A docking station fills and drains a floor-cleaning robot through two ports, each of which guides a 16 mm nozzle with its own seal, up to 4 mm off centre, into a straight 18 mm bore. Each port leads forward from the outer face of a steel panel, through its 28 mm hole, to a valve with a G 3/4 female thread whose mouth lies 44 mm and whose sealing seat lies 61 mm inside that face; an 18 × 24 × 3 mm rubber washer lies on the seat. Outside, a 36 mm opening in the cover surrounds the port; the water carries detergent and dirt, and 6,000 ports are needed a year.

The port is a threaded tube with a guiding head, round throughout, so I turn it from acetal, which neither rusts nor minds detergent.

The mouth opens to 26 mm and narrows to 18 mm over 10 mm. A 16 mm nozzle can therefore enter 5 mm off centre. The head is 33 mm across, inside the cover's 36 mm opening, and 14 mm long, which holds the whole cone.

Below the head the tube is 59.6 mm long. With the washer squeezed from 3 to 2.4 mm, the head still stands 1 mm clear of the panel, so the tightening force goes into the washer and not the sheet. The last 18 mm is threaded G 3/4, and 14.6 mm of it engages, about eight turns. The 26.4 mm tube passes the panel's hole with 0.8 mm all round.

CAD program (CadQuery, mm):

```python
"""Water port. z = 0 is under its head, 1 mm outside the panel's outer face, and z points outward.
DOCK_Y is that face and DOCK_VALVE_Y the valve's centre, both measured rearward in the robot."""

import cadquery as cq

DOCK_Y = 238
PORT_D = 26.4
PORT_BORE, PORT_HEAD, PORT_MOUTH, PORT_GAP = 18, (33, 14), (26, 10), 1  # the head stays clear, so the washer takes the squeeze
PORT_WASHER = (18, 24, 3)
PORT_SQUEEZE = 0.6
VALVE_SEAT = 27
DOCK_VALVE_Y = 150


PORT_L = DOCK_Y + PORT_GAP - DOCK_VALVE_Y - VALVE_SEAT - PORT_WASHER[2] + PORT_SQUEEZE

inner, r, (head, high), (mouth, deep) = PORT_BORE / 2, PORT_D / 2, PORT_HEAD, PORT_MOUTH
port = (
    cq.Workplane("XZ")
    .polyline([
        (inner, -PORT_L),
        (r - 1, -PORT_L),
        (r, 1 - PORT_L),
        (r, 0),
        (head / 2, 0),
        (head / 2, high - 1),
        (head / 2 - 1, high),
        (mouth / 2, high),
        (inner, high - deep),
    ])
    .close()
    .revolve(360, (0, 0, 0), (0, 1, 0))
)

result = port
```
